A ring-shaped tray round the foot of a robot arm carries a cable chain that lies on its side. This part is a quarter of its floor.

Radii and angles are from the robot's upright axis.
- Rests on two radial arms, 60 wide, centred at 45° and 135°, ending at radius 600; the next quarters share them.
- Chain tracks: radius 332 to 372 and 561 to 601. Its bend sweeps between them.
- Chain's fixed end: M6 screws at radius 571 and 591, at 50.5°.
- Inlet bracket: M6 at radius 508.9 (107.5°) and 568.8 (107.9°); an M5 press-in earth stud at radius 472 (107.2°).
- Drum guides' stems, 24 across, pass the floor at radius 310 on the arms' centre lines. A drum of radius 328 to 330 turns 3 above the floor.
- On two of the quarters an upright rim, outside radius 605, stands on top.
- Foam chips shouldn't pile up. Keep it light.
- 800 a year.

Four equal quarters make the ring, so one drawing and one cutting program serve all of them; three quarters carry holes that they don't use. It is 3 mm S235, laser cut, which welds readily to arms and rim.

The straight edges stop 0.25 mm short of the arms' centre lines, so two quarters meet over an arm with a 0.5 mm seam. The inner edge is at radius 323: 1 mm clear of the guides' stems, and still under the drum. The outer edge, at 610, leaves a 5 mm ledge outside the rim for its weld.

Ten windows with 12 mm corners let chips fall through. They lie between radius 375 and 535, so both chain tracks stay whole and only the chain's bend passes over them. One window of the outer row is left out where the inlet bracket stands. The windows take 43,900 mm² × 3 mm, or 1.0 kg, off each quarter and leave 3.9 kg.

CAD program (FreeCAD, mm):

```python
"""Tray floor."""

import math
import FreeCAD as App
import Part
from FreeCAD import Vector

CLEARANCE = {3: 3.4, 4: 4.5, 5: 5.5, 6: 6.6, 8: 9, 10: 11, 12: 13.5, 16: 18.5}
Z_AXIS = Vector(0, 0, 1)


def polar(radius, angles):
    return [Vector(radius * math.cos(math.radians(a)), radius * math.sin(math.radians(a)), 0) for a in angles]


TRAY_ARM_ANGLES = (45, 135, 225, 315)
TRAY_T = 3
DRUM_R = 330
TRAY_R = 605
TRAY_WALL = 2
CHAIN_WIDE = 40
CHAIN_OUT = TRAY_R - TRAY_WALL - 2 - CHAIN_WIDE / 2
CHAIN_FIXED = 48
CHAIN_SCREWS = [p for r in (CHAIN_OUT - 10, CHAIN_OUT + 10) for p in polar(r, [CHAIN_FIXED + 2.5])]
INLET_ANGLE, INLET_R = 111, 538
INLET = App.Placement(Vector(0, 0, 0), App.Rotation(Z_AXIS, INLET_ANGLE)) * App.Placement(Vector(INLET_R, 0, 0), App.Rotation(Z_AXIS, 90))
INLET_SCREWS = [INLET.multVec(Vector(-31, v, 0)) for v in (-30, 30)]
TRAY_EARTH = INLET.multVec(Vector(-31, 67, 0))
TRAY_WINDOWS = [(415, 5, 80, 62), (505, 6, 58, 70)]  # radius, count, long, wide


def window(r, long, wide, radius):
    """A cutter with rounded corners, centred at r on the x axis."""
    box = Part.makeBox(long, wide, TRAY_T, Vector(r - long / 2, -wide / 2, 0))
    return box.makeFillet(radius, [e for e in box.Edges if e.BoundBox.ZLength > TRAY_T / 2])


def tray_floor():
    """A quarter of the floor, from one arm to the next."""
    first, gap = TRAY_ARM_ANGLES[0], 0.25
    ring = Part.makeCylinder(TRAY_R + 5, TRAY_T).cut(Part.makeCylinder(DRUM_R - TRAY_WALL - 5, TRAY_T))
    quarter = Part.makeBox(700 - gap, 700 - gap, TRAY_T, Vector(gap, gap, 0))
    floor = ring.common(quarter.rotated(Vector(0, 0, 0), Z_AXIS, first))

    cutters = []
    for r, count, long, wide in TRAY_WINDOWS:
        for angle in [first + 90 * (k + 0.5) / count for k in range(count)]:
            if r < 450 or abs(angle - INLET_ANGLE + 3) > 9:
                cutters.append(window(r, long, wide, 12).rotated(Vector(0, 0, 0), Z_AXIS, angle))
    for p in CHAIN_SCREWS + INLET_SCREWS:
        cutters.append(Part.makeCylinder(CLEARANCE[6] / 2, TRAY_T, p))
    cutters.append(Part.makeCylinder(5 / 2, TRAY_T, TRAY_EARTH))
    return floor.cut(cutters)


result = tray_floor()
Part.show(result)
```
